Design the beam that carries two swivelling cup arms and bolts to a robot adapter at its middle. From the centre of its flat front face, arms clamp at 57.5 or 34.5 mm to either side, each by two M4 screws 10 mm apart across the beam. The screws reach 11.2 mm behind that face, pull 690 N each and are slackened for every new setting. A central clamp disc lies 2 to 11.4 mm behind the face. It has a 23.5 mm flange 3.5 mm thick, an 18 mm pilot, and snap hooks 19.5 mm across whose front faces lie at 10.2 mm. The adapter behind is 36 mm across, with a centring ring 25 mm outside and 2 mm high. A cup torn off pulls 12.7 N forward, up to 90.5 mm from the centre. Yearly need: 150, for dry indoor use.

Repeated slackening rules out threads in plastic, so each of the eight screw places takes a headed M4 heat-set insert. They go in from the rear, and the screws pull their heads against the bar. Each needs a 5.6 mm hole 9.5 mm deep. A 12 mm thickness leaves 2.5 mm in front and keeps the screw ends inside.

The bar is PA12, laser-sintered flat, so bending runs along the layers and the disc's seat comes out round. It is 28.5 mm wide with half-round ends, and swells to a 36.5 mm hub around the 24 mm seat. A rear recess, 25 mm across and 2.3 mm deep, takes the adapter's ring and gives the hooks a ledge. Ring and recess have no nominal play, so that fit must be gauged. The tear-off load makes 12.7 x 90.5 = 1,150 N mm. On the 11.5 mm of width beside the recess this is about 4 MPa.

The part in build123d (millimetres):

```python
"""Crossbar."""

from build123d import *

EDGE = 0.6  # radius on the outer edges of the sintered pieces
LEAD_IN, SMALL_LEAD_IN = 0.4, 0.3
SWIVEL_PLAY = 0.5  # across a disc in its seat
BAR_W, BAR_T = 28.5, 12
HUB_D = 36.5
INNER_STATION, OUTER_STATION = 34.5, 57.5
SCREW_PITCH, SCREW_HOLE_D = 10, 4.5
CENTRE_SINK = 2  # the centre disc lies under the bar's face
REGISTER_D, REGISTER_DEPTH = 25, 2.3  # centres the hub on a ring of the adapter, outside the centre disc's catches
INSERT_HOLE_D, INSERT_HOLE_L = 5.6, 9.5  # for a heat-set insert M4: 0.7 under its knurl, with 1.4 of room for the melt
INSERT_RECESS_D = 7.4  # for the insert's head
DISC_D = 23.5
FLANGE_T, PILOT_D = 3.5, 18  # the flange clamps, the pilot is the pivot
SEAT_D, PIVOT_D = DISC_D + SWIVEL_PLAY, PILOT_D + SWIVEL_PLAY
INSERT_HEAD_T = 0.8
ON_BASE = (Align.CENTER, Align.CENTER, Align.MIN)
FROM_BEHIND = Rot(180, 0, 0)
STATION_HOLES = [(side * x, y * SCREW_PITCH / 2) for side in (-1, 1) for x in (OUTER_STATION, INNER_STATION) for y in (1, -1)]


def turned(points):
    """The half section through (radius, z) points, to be revolved about z."""
    with BuildSketch(Plane.XZ) as section:
        Polygon(*points, align=None)
    return section.sketch


def seat_points(face, floor, back):
    """The stepped seat of a clamp disc, with its lead-ins."""
    seat, pivot = SEAT_D / 2, PIVOT_D / 2
    return [(0, face), (seat + SMALL_LEAD_IN, face), (seat, face - SMALL_LEAD_IN), (seat, floor), (pivot + SMALL_LEAD_IN, floor),
            (pivot, floor - SMALL_LEAD_IN), (pivot, back), (0, back)]


with BuildPart() as bar:
    with BuildSketch():
        SlotCenterToCenter(2 * OUTER_STATION, BAR_W)
        Circle(HUB_D / 2)
    extrude(amount=-BAR_T)
    fillet(bar.edges().filter_by(Plane.XY), EDGE)
    # Seat of the centre disc, and the register for the adapter behind it
    revolve(turned(seat_points(0, -CENTRE_SINK - FLANGE_T, -BAR_T)), Axis.Z, mode=Mode.SUBTRACT)
    with Locations((0, 0, -BAR_T)):
        Cylinder(REGISTER_D / 2, REGISTER_DEPTH, align=ON_BASE, mode=Mode.SUBTRACT)
        Cone(REGISTER_D / 2 + LEAD_IN, REGISTER_D / 2, LEAD_IN, align=ON_BASE, mode=Mode.SUBTRACT)
    # Four stations of two holes; each insert is melted in from the rear until its head seats
    with Locations(*STATION_HOLES):
        CounterSinkHole(SCREW_HOLE_D / 2, SCREW_HOLE_D / 2 + LEAD_IN, counter_sink_angle=90)
    with Locations(*[Pos(x, y, -BAR_T) * FROM_BEHIND for x, y in STATION_HOLES]):
        CounterBoreHole(INSERT_HOLE_D / 2, INSERT_RECESS_D / 2, INSERT_HEAD_T, INSERT_HOLE_L)

result = bar.part
```
